- Joins motor, crank and diaphragm head at one end of a vacuum pump. A second one, turned end for end, closes the motor's other end.
- Datum: shaft axis at the motor's middle; x outward, z up; mm.
- Stator: diameter 72, ends at x = 16; windings reach diameter 62, x = 26.5. Rotor gap 0.3. M4 tie bolts at y = ±36.5, z = ±17.
- Bearing 608: x = 41 to 48, then 1.7 of rings.
- Crank: sweeps radius 22, x = 54 to 82. Its rod pulls up 155 N at x = 60.
- Head: underside z = 49, centre x = 60; four M4 screws, pitch 49, 840 N together. Diaphragm rim 56.4 × 3, squeezed to 2.5; free inside 52.
- Cover: x = 91; M3 screws at y = ±27, z = −18 and 33.
- Case: the housing's top stands in an opening 63.6 square, centre x = 60, from z = 44 up to the deck.
- Floor: z = −54; M4 screws at x = 46, y = ±29. Capacitor below: y = ±18.5, up to z = −37; its ear and screw reach y = 29.5 at x = 60 to 72, up to z = −47.
- 10,000 a year.

Everything that must line up meets in this part, so I make it one A380 die casting and machine only the working faces. At 10,000 a year that suits a die.

- **Motor:** two cheeks centre the stator over 3 mm of its length and leave air paths above and below. The 72 mm stator seat and the 22.02 mm bearing seat are bored in one set-up, because the rotor has only 0.3 mm of air gap.
- **Bearing:** the rod pulls outside the two bearings, which stand 89 mm apart. The near one takes 155 × 104.5 / 89 = 182 N, or 1.2 MPa on its 22 × 7 mm seat.
- **Crank chamber:** it is 54 mm wide at the back and clears the crank by 5 mm at each side. It opens outward for the core, so the side walls thin from 4.3 to 2.2 mm.
- **Deck:** a recess 57.2 mm wide and 2.5 mm deep sets the rim's squeeze at 17%.
- **Legs:** they stand 20 mm either side of the middle, clear of the capacitor's body, and end 2 mm short of its ear.

The model, in CadQuery:

```python
"""Crank housing."""

import cadquery as cq

BOTTOM = 10
FLOOR = BOTTOM + 4
HEAD_X = 60
HEAD_SCREW_PITCH = 49
DECK = 117
CHAMBER_D = 52
RECESS_D = 57.2
RECESS_H = 2.5
SHAFT_Z = 68
STATOR_D = 72
STACK = 32
MAIN_BEARING = (8, 12.5, 22, 7)
MAIN_SEAT_D = 22.02
BEARING_X, WAVE_H, BACKING_T = 41, 1.2, 0.5  # one housing's bearing locates the shaft, on a plain ring; the other's slides on a wave washer, 2.06 high when free
JOURNAL_X = BEARING_X + MAIN_BEARING[3]
SEAT_X = JOURNAL_X + WAVE_H + BACKING_T
BOX_X, BOX_END, BOX_W, BOX_BOTTOM, BACK_T = 29, 91, 62.6, -29.5, 4
ROOM_W, ROOM_Z, DECK_Z = 54, (-25, 42), DECK - SHAFT_Z
CHEEK_X, CHEEK_R, CHEEK_Z = STACK / 2 - 3, (33, 39), 26
TIE_HOLES = [(y, z) for y in (-36.5, 36.5) for z in (-17, 17)]
LID_HOLES = [(y, z) for y in (-27, 27) for z in (-18, 33)]
LEG_Y, LEG_L, LEG_SCREW, SOLE_Z, SOLE_T = 20, 29, (46, 29), FLOOR - SHAFT_Z, 6.5
STOCK = 0.4  # on cast faces that are machined


def across_x(x):
    """A workplane facing +x, with y and z as its axes."""
    return cq.Workplane("YZ", origin=(x, 0, 0))


def turned(*points):
    """A solid of revolution about x through (radius, x) points."""
    return cq.Workplane("XY").polyline([(x, r) for r, x in points]).close().revolve(360, (0, 0, 0), (1, 0, 0))


def rounded(width, height, radius):
    return cq.Sketch().rect(width, height).vertices().fillet(radius)


def slab(bottom, top):
    """All the space between two heights."""
    return cq.Workplane("XY", origin=(0, 0, bottom)).rect(400, 400).extrude(top - bottom)


def housing_room():
    """The crank chamber, open toward +x."""
    back = BOX_X + BACK_T
    room = (
        cq.Workplane("YZ", origin=(back, 0, sum(ROOM_Z) / 2))
        .placeSketch(rounded(ROOM_W, ROOM_Z[1] - ROOM_Z[0], 2))
        .extrude(BOX_END - back, taper=-1.3)
        .faces("<X").edges().fillet(1)
    )
    post = turned((0, back), (4.2, back), (2.9, BOX_END), (0, BOX_END))
    for y, z in LID_HOLES:
        room = room.cut(post.translate((0, y, z)))
    return room.cut(turned((0, back), (15.5, back), (14.5, SEAT_X + 2.5), (0, SEAT_X + 2.5)))  # bearing boss


def bearing_core():
    """The cored bore of the bearing boss, with a lead-in, and stock in the seat."""
    r = MAIN_BEARING[2] / 2
    return turned((0, BOX_X), (r + 1, BOX_X), (r + 0.5, BEARING_X - 2), (r - 0.3, BEARING_X), (r - 0.7, SEAT_X - STOCK), (r - 1.7, SEAT_X - STOCK), (r - 1.9, SEAT_X + 2.5), (0, SEAT_X + 2.5))


def deck_core():
    """The cored opening under the diaphragm."""
    return cq.Workplane(obj=cq.Solid.makeCone(CHAMBER_D / 2, CHAMBER_D / 2 - 0.5, 9, cq.Vector(HEAD_X, 0, DECK_Z + STOCK), cq.Vector(0, 0, -1)))


def housing_casting():
    """Origin on the shaft at the middle of the motor; it parts at BOX_X."""
    sole, back, (inner, outer) = SOLE_Z - 2 * STOCK, BOX_X + BACK_T, CHEEK_R
    pillar = turned((0, CHEEK_X), (4.4, CHEEK_X), (4.8, BOX_X), (4.6, back), (0, back))

    # two cheeks hold the stator; air passes above and below them
    cheeks = turned((inner + 0.7, CHEEK_X), (outer - 0.4, CHEEK_X), (outer, BOX_X), (outer - 0.2, back), (20, back), (20, BOX_X), (inner, BOX_X))
    cheeks = cheeks.intersect(
        cq.Workplane("XZ")
        .polyline([(0, 1 - CHEEK_Z), (0, CHEEK_Z - 1), (BOX_X, CHEEK_Z), (back, CHEEK_Z - 0.2), (back, 0.2 - CHEEK_Z), (BOX_X, -CHEEK_Z)])
        .close()
        .extrude(outer, both=True)
    )

    height = DECK_Z - BOX_BOTTOM + 6
    casting = (
        cq.Workplane("YZ", origin=(BOX_X, 0, BOX_BOTTOM + height / 2))
        .placeSketch(rounded(BOX_W, height, 3))
        .extrude(BOX_END - BOX_X, taper=0.7)
        .intersect(slab(BOX_BOTTOM - 10, DECK_Z + STOCK))
    )
    leg = (
        across_x(BOX_X)
        .moveTo(LEG_Y, BOX_BOTTOM + 2)
        .lineTo(LEG_Y, sole)
        .lineTo(34, sole)
        .lineTo(34, SOLE_Z + SOLE_T)
        .lineTo(LEG_Y + 4 + 1.5, SOLE_Z + SOLE_T)
        .tangentArcPoint((-1.5, 1.5))
        .lineTo(LEG_Y + 4, BOX_BOTTOM + 2)
        .close()
        .extrude(LEG_L, taper=1)
    )
    casting = casting.union(leg).union(leg.mirror("XZ")).union(cheeks)
    for y, z in TIE_HOLES:
        casting = casting.union(pillar.translate((0, y, z)))
    return casting.cut(housing_room()).cut(bearing_core()).cut(deck_core())


deck = cq.Workplane("XY", origin=(HEAD_X, 0, DECK_Z))
result = (
    housing_casting()
    .intersect(slab(SOLE_Z, DECK_Z))
    .cut(deck.circle(RECESS_D / 2).extrude(-RECESS_H))
    .cut(deck.rarray(HEAD_SCREW_PITCH, HEAD_SCREW_PITCH, 2, 2).circle(2).extrude(-8))
    .cut(across_x(0).circle(STATOR_D / 2).extrude(STACK / 2))
    .cut(across_x(0).circle(MAIN_SEAT_D / 2).extrude(SEAT_X))
    .cut(across_x(0).pushPoints(TIE_HOLES).circle(2.25).extrude(BOX_X + BACK_T))
    .cut(across_x(BOX_END).pushPoints(LID_HOLES).circle(1.5).extrude(-6))
    .cut(across_x(BOX_END).pushPoints(LID_HOLES).circle(1.25).extrude(-8))
    .cut(
        cq.Workplane("XY", origin=(0, 0, SOLE_Z))
        .pushPoints([(LEG_SCREW[0], side * LEG_SCREW[1]) for side in (-1, 1)])
        .circle(2)
        .extrude(SOLE_T)
    )
)
```
